This sheet builds the core that carries the magnets in a servo motor: 40 mm long, made of 79 such sheets and a closing one. We use 474,000 a year.

The shaft's seat is 32 s6, with a way 6.1 mm wide whose floor lies 13.8 mm from the axis. The core comes on as one pack, and friction on the seat must carry 14.3 N m reversing, with no play at any time.

Ten arc magnets are bonded round the outside, poles alternating. Each is 18.4 mm wide with parallel sides, and its inner face has a radius of 36.05 mm. They must be evenly spaced, and must not slide round if a bond fails. From each pole about 0.3 mWb returns through the core to either side.

Speed is 3500 rpm at most. The drive has to accelerate this mass, so take out iron that carries no flux, and keep the balance.

The core carries flux and is needed in large numbers, so the sheet is stamped from 0.5 mm M400-50A in a progressive die. Five half-sheared pegs on a 58 mm circle lock the sheets into a pack.

The outside is 72 mm, which leaves 0.05 mm for adhesive. Ten ribs, 3.2 mm wide and 0.8 mm high, stand between the magnets with about 0.4 mm to spare on each side. They space the magnets and catch one that comes loose.

The bore is 32 ±0.035 mm. On a 32 s6 seat the loosest pair still has about 0.01 mm of interference. A tab 6 mm wide and 2 mm high sets the angle; with 0.1 mm of play in its way it takes no torque.

Five 10 mm holes on a 46 mm circle remove some 120 g from the pack, evenly round the axis. Outside them 8 mm of iron remains, where 0.3 mWb / (8 × 40 mm²) gives 0.94 T.

The model, in build123d:

```python
"""Rotor lamination."""

import math
from build123d import *

SHEET = 0.5
INTERLOCK_D, INTERLOCK_H, INTERLOCK_FIT = 2, 0.25, 0.02  # half-sheared pegs, which lock the sheets into a pack in the die
POLES = 10
CORE_D = 72
POLE_RIB_H = 0.8
POLE_RIB_W = 3.2
CORE_BORE = 32
TAB_W = 6
TAB_H = 2
INTERLOCK_PCD = 58
LIGHTENING_D, LIGHTENING_PCD, LIGHTENING_HOLES = 10, 46, 5
LOW = (Align.CENTER, Align.CENTER, Align.MIN)


def polar(r, angle):
    return r * math.cos(math.radians(angle)), r * math.sin(math.radians(angle))


def turned(point, angle):
    """A point, with its corner radius if it has one, turned about the origin."""
    x, y, *radius = point
    return (*polar(math.hypot(x, y), math.degrees(math.atan2(y, x)) + angle), *radius)


def around(point, count):
    return [turned(point, 360 * k / count) for k in range(count)]


ROTOR_INTERLOCKS = around(polar(INTERLOCK_PCD / 2, 180 / LIGHTENING_HOLES), LIGHTENING_HOLES)


def rotor_sketch():
    with BuildSketch() as sheet:
        Circle(CORE_D / 2)
        with PolarLocations(CORE_D / 2, POLES, start_angle=180 / POLES):
            RectangleRounded(2 * POLE_RIB_H, POLE_RIB_W, 0.3)  # spaces the magnets and catches one that comes loose
        Circle(CORE_BORE / 2, mode=Mode.SUBTRACT)
        with Locations((CORE_BORE / 2, 0)):
            RectangleRounded(2 * TAB_H, TAB_W, 0.4)  # keys the pack to the shaft; the press fit carries the torque
        with PolarLocations(LIGHTENING_PCD / 2, LIGHTENING_HOLES):
            Circle(LIGHTENING_D / 2, mode=Mode.SUBTRACT)
    return sheet.sketch


sketch = rotor_sketch()
interlocks = ROTOR_INTERLOCKS
last = False

with BuildPart() as sheet:
    extrude(sketch, amount=SHEET)
    with Locations(*interlocks):
        Cylinder(INTERLOCK_D / 2, SHEET if last else INTERLOCK_H, align=LOW, mode=Mode.SUBTRACT)
    if not last:
        with Locations(*[(x, y, SHEET) for x, y in interlocks]):
            Cylinder((INTERLOCK_D + INTERLOCK_FIT) / 2, INTERLOCK_H, align=LOW)

result = sheet.part
```
